- Lets gloved fingers turn a stopcock plug through 90° with no more than 10 N at the end; the plug needs up to 190 N mm.
- It goes through the plug's head, a PTFE cylinder 18.4 mm across, by a cross hole of 7.5 mm. One mouth of the hole has a 90° countersink, 1 mm deep. Datum: the middle of that hole.
- It must stay in the head for good, without glue or loose parts, and be pushed in from the countersunk side.
- Glass above limits the swing to a radius of 36 mm.
- Outside the liquid, but splashed with solvents and washed.
- 2,000 a year.

The force sets the length. At 50 mm overall, the middle of the end knob is 22.75 mm from the axis, and 190/22.75 = 8.4 N. The 25 mm swing stays inside the limit.

Pushing it through one way decides the rest. The leading end is nowhere thicker than 7.5 mm, except for a bead of 7.8 mm that squeezes through the soft PTFE and springs out behind the head. On the other side a collar of 8.5 mm stops in the countersink. Between them the seat is 7.6 mm, a press of 0.1 mm.

The grips narrow to a waist of about 6 mm and end in 7 mm knobs that stop a gloved finger from slipping off. At the waist the stress is about 8.4 × 8.25/21.2 = 3.3 MPa, low for PP.

It is turned from PP rod. A moulded pin this thick would sink as it cools, and the press seat must be round. Being slender, it is cut close to the jaws.

The model, in build123d:

```python
"""Handle."""

from build123d import *

PLUG_D = 18.2
PLUG_TAPER = 1 / 5
BARREL_L = 29
BARREL_END = BARREL_L / 2
TAKE_UP = 1  # the plug can draw in so far as it wears
HANDLE_L, HANDLE_D, HANDLE_WAIST, KNOB_D, KNOB_L = 50, 7.5, 5.8, 7, 4.5
HANDLE_COLLAR, HANDLE_SINK = 8.5, 1  # its collar stops in a countersink of the plug's head
HANDLE_PRESS, HANDLE_BEAD = 0.1, 0.15  # a bead on the far side of the head keeps it in


def section(profile):
    """Half a section through corners (r, z). (r, z, R) is rounded; (r, z, R, rm, zm) is reached by an arc through (rm, zm)."""
    with BuildSketch() as sketch:
        with BuildLine():
            for a, b in zip(profile, profile[1:] + profile[:1]):
                if b[3:]:
                    ThreePointArc(a[:2], b[3:], b[:2])
                else:
                    Line(a[:2], b[:2])
        make_face()
        for corner in profile:
            if any(corner[2:3]):
                fillet(sketch.vertices().sort_by_distance(corner[:2])[0], corner[2])
    return sketch.face()


def turned(profile, place=Location()):
    """The solid of a profile about the z axis of place."""
    return Solid.revolve(section(profile).moved(Plane.YZ.location), 360, Axis.Z).moved(place)


def plug_r(z):
    return PLUG_D / 2 - (BARREL_END - z) * PLUG_TAPER / 2


HEAD_R = plug_r(BARREL_END + TAKE_UP)
SINK_APEX, LAND_END = HEAD_R - HANDLE_SINK - HANDLE_D / 2, HEAD_R + 0.7  # of the countersink, and of the handle's bead and collar


def handle_profile():
    """From the end that goes through the plug's head: grip, bead, seat, collar, grip."""
    end, seat, knob = HANDLE_L / 2, (HANDLE_D + HANDLE_PRESS) / 2, HANDLE_L / 2 - KNOB_L
    bead, collar = HANDLE_D / 2 + HANDLE_BEAD, HANDLE_COLLAR / 2
    grip = [(HANDLE_WAIST / 2, 14.5, 10), (KNOB_D / 2 - 0.25, knob - 1.5, 1), (HANDLE_WAIST / 2 - 0.2, knob - 0.5, 0.4),
            (KNOB_D / 2, knob + 0.3, 0.8), (KNOB_D / 2, end, 1), (0, end)]
    leading = [(seat, HEAD_R), (bead, HEAD_R + 0.2), (bead, LAND_END), *grip]
    trailing = [(seat, SINK_APEX + seat), (collar, SINK_APEX + collar), (collar, LAND_END), *grip]
    return [(r, -z, *rounded) for r, z, *rounded in reversed(leading)] + trailing


with BuildPart() as handle:
    add(turned(handle_profile(), Rot(0, 90, 0)))

result = handle.part
```
